A service hatch on a vehicle's hood holds a display. Its flat top panel stands above the hood on posts, and the gap around it needs an upright edge. This piece closes one half of that edge; the halves meet in the middle of the panel's two shorter sides.

- Top panel: 224 by 440 mm, corner radius 14 mm, 2 mm stainless sheet. The edge must be flush with its outline.
- The panel's underside is 16 mm above the hood.
- Four posts, 8 mm across flats, stand at the corners of a 196 by 412 mm rectangle centred on the panel. They alone must carry the hatch, which may not rock.
- The hatch is wiped wet daily, and is lifted off for service.
- 240 pieces a year, two to a hatch.

The rim is a strip of 2 mm stainless 304, the panel's own sheet, so the two weld together and need no paint. It is laser cut and bent to a U, 440 mm across with legs 112 mm long.

One half has only two bends, and the press can reach both. A closed ring would need four, and would shut itself around the punch. The halves are the same piece, turned end for end.

The bends have a 12 mm inside radius, made over a radius punch. With 2 mm of sheet the outside is 14 mm, flush with the panel's corners. The posts stand at the centres of these bends and stay clear of them.

The strip is 15.5 mm high in a 16 mm gap. The 0.5 mm left over keeps the rim off the hood, so the hatch sits on its posts alone.

The model, in OpenSCAD:

```openscad
// Hatch rim. Half of the hatch's upright edge.

$fn = 96;

DECK = 340;
SKIN = 2;
NOSE_TOP = 322;
HATCH_L = 224;
HATCH_W = 440;
HATCH_CORNER = 14;
HATCH_H = DECK - NOSE_TOP;
HATCH_POST = HATCH_H - SKIN;
HATCH_GAP = 0.5;

module rounded(length, width, radius) {
    offset(r = radius)
        square([length - 2 * radius, width - 2 * radius], center = true);
}

module rim() {
    linear_extrude(height = HATCH_POST - HATCH_GAP)
        intersection() {
            difference() {
                rounded(HATCH_L, HATCH_W, HATCH_CORNER);
                rounded(HATCH_L - 2 * SKIN, HATCH_W - 2 * SKIN, HATCH_CORNER - SKIN);
            }
            translate([0, -HATCH_W])
                square([HATCH_L, 2 * HATCH_W]);
        }
}

rim();
```
